A 12 kV switch in dry gas carries 630 A a phase through two parallel blades that turn together on an insulating shaft, and this is the rear one of each pair, 2,520 a year. Measured from the shaft's axis, it lies in a slot 30.4 mm wide, its tail slides on a live sector between radii of 32 and 58 mm, and its other end grips flat contacts 8 mm thick that begin 104 mm out when closed and 111 mm out when earthed; a shoulder screw of 8 mm, with a spring behind the blade, crosses the pair 68 mm out. In the open position the blade stands upright, and 40 mm of gas must separate it from an earthed bar whose nearest corner is 38 mm to the side and 164 mm up.

Half the current, 315 A, passes through each blade. Copper flat bar of 30 x 5 mm carries it at 2.1 A/mm², or 3.0 A/mm² beside the screw hole. The bar is bought with rounded edges, so only sawing, drilling, deburring and silver plating are left.

- **Edges of 2 mm radius.** The blade meets the contacts edge first, and the rounding lets it ride up onto them.
- **Reach, 131 mm.** It overlaps the earthing contact by 20 mm. Upright, it is √(23² + 33²) = 40 mm from the earthed bar, so it can't be longer.
- **Tail, 53 mm.** It covers most of the sector's width.
- **Hole of 8.5 mm.** With 0.5 mm of play on the screw's shoulder, the blade can slide and tilt until the spring beds it on both contacts.

In a short circuit the currents in the two blades run the same way and draw them together, which adds to the grip.

CAD program (CadQuery, mm):

```python
"""Rear blade."""

import cadquery as cq

BLADE_TIP = 132
BLADE_TAIL = 55
BLADE_W = 30
BLADE_T = 5
BLADE_SCREW = 8
BLADE_SCREW_R = 68


def blade_blank(hole):
    """Round-edged bar, so that the blades ride onto the contacts."""
    start, end = -BLADE_TAIL + 2, BLADE_TIP - 1
    bar = (
        cq.Workplane("YZ", origin=(start, 0, 0))
        .rect(BLADE_T, BLADE_W)
        .extrude(end - start)
        .edges("|X")
        .fillet(2)
    )
    screw = (
        cq.Workplane("XZ")
        .center(BLADE_SCREW_R, 0)
        .circle(hole / 2)
        .extrude(BLADE_T, both=True)
    )
    return bar.cut(screw)


result = blade_blank(BLADE_SCREW + 0.5)
```
